Cooling air leaves a motor through a window in the underside of its front housing. Cover that window so that the air gets out and nothing large gets in.

- Window: 66 mm along the shaft by 132 mm across, corners rounded at 10 mm.
- Fixing: four M5 threads, 10 mm deep, at 84 x 186 mm about the window's centre.
- Face: 222 mm across, long edges rounded at 12 mm. It is free from 48 mm in front of the window's centre to 55 mm behind it.
- Air: the ducts upstream total 3,000 mm², and this outlet must not be the narrowest place even when it carries all the air.
- Protection: IP23, so a 12.5 mm ball must not pass. The window faces straight down.

The yearly need is 400.

Because the window faces down, spray cannot fall in, and a flat slotted plate is enough. I laser-cut it from 2 mm DC01 and powder coat it; slots cost only cutting time at this volume.

The slots are 6 mm wide, under half the ball that must be kept out. Thirteen rows at 10 mm pitch leave 4 mm bars. A 6 mm bridge down the middle splits each row into two slots of 30 mm, so the thin bars are short and stay flat. The 26 slots open about 4,480 mm², half as much again as the ducts upstream, so the grille does not throttle the air.

The slot field is 66 x 126 mm, inside the window except at its four corners, where the slot ends run 1 mm over the window's rounding; that hides only about 15 mm² in all. The plate is 96 x 198 mm, which puts the centre of each 5.5 mm screw hole 6 mm from the edge and keeps the plate on the flat of the housing.

The part in FreeCAD (millimetres):

```python
"""Outlet grille."""

import FreeCAD as App
import Part
from FreeCAD import Vector

clearances = {3: 3.4, 4: 4.5, 5: 5.5, 6: 6.6, 8: 9}
cover_t = 2
outlet_l = 66
side_l = 96
side_w = 198
side_r = 5
side_screws = (84, 186)
slot_w, slot_pitch, slot_count, slot_bridge = 6, 10, 13, 6  # the slots underneath keep out a 12.5 ball (IP23)


def corners(size, centre=(0, 0)):
    return [(centre[0] + i * size[0] / 2, centre[1] + j * size[1] / 2) for i, j in ((1, 1), (-1, 1), (-1, -1), (1, -1))]


def cover(length, width, r, screws, d):
    plate = Part.makeBox(length, width, cover_t, Vector(-length / 2, -width / 2, 0))
    plate = plate.makeFillet(r, [e for e in plate.Edges if e.BoundBox.ZLength > cover_t / 2])
    holes = [Part.makeCylinder(clearances[d] / 2, cover_t, Vector(x, y, 0)) for x, y in corners(screws)]
    return plate.cut(holes)


def slot(length, width, x, y):
    r = width / 2
    a = length / 2 - r
    wire = Part.Wire([
        Part.LineSegment(Vector(-a, -r, 0), Vector(a, -r, 0)).toShape(),
        Part.Arc(Vector(a, -r, 0), Vector(a + r, 0, 0), Vector(a, r, 0)).toShape(),
        Part.LineSegment(Vector(a, r, 0), Vector(-a, r, 0)).toShape(),
        Part.Arc(Vector(-a, r, 0), Vector(-a - r, 0, 0), Vector(-a, -r, 0)).toShape(),
    ])
    return Part.Face(wire).extrude(Vector(0, 0, cover_t)).translated(Vector(x, y, 0))


slots = [
    slot((outlet_l - slot_bridge) / 2, slot_w, i * (outlet_l + slot_bridge) / 4, (j - (slot_count - 1) / 2) * slot_pitch)
    for i in (-1, 1)
    for j in range(slot_count)
]

result = cover(side_l, side_w, side_r, side_screws, 5).cut(slots)
Part.show(result)
```
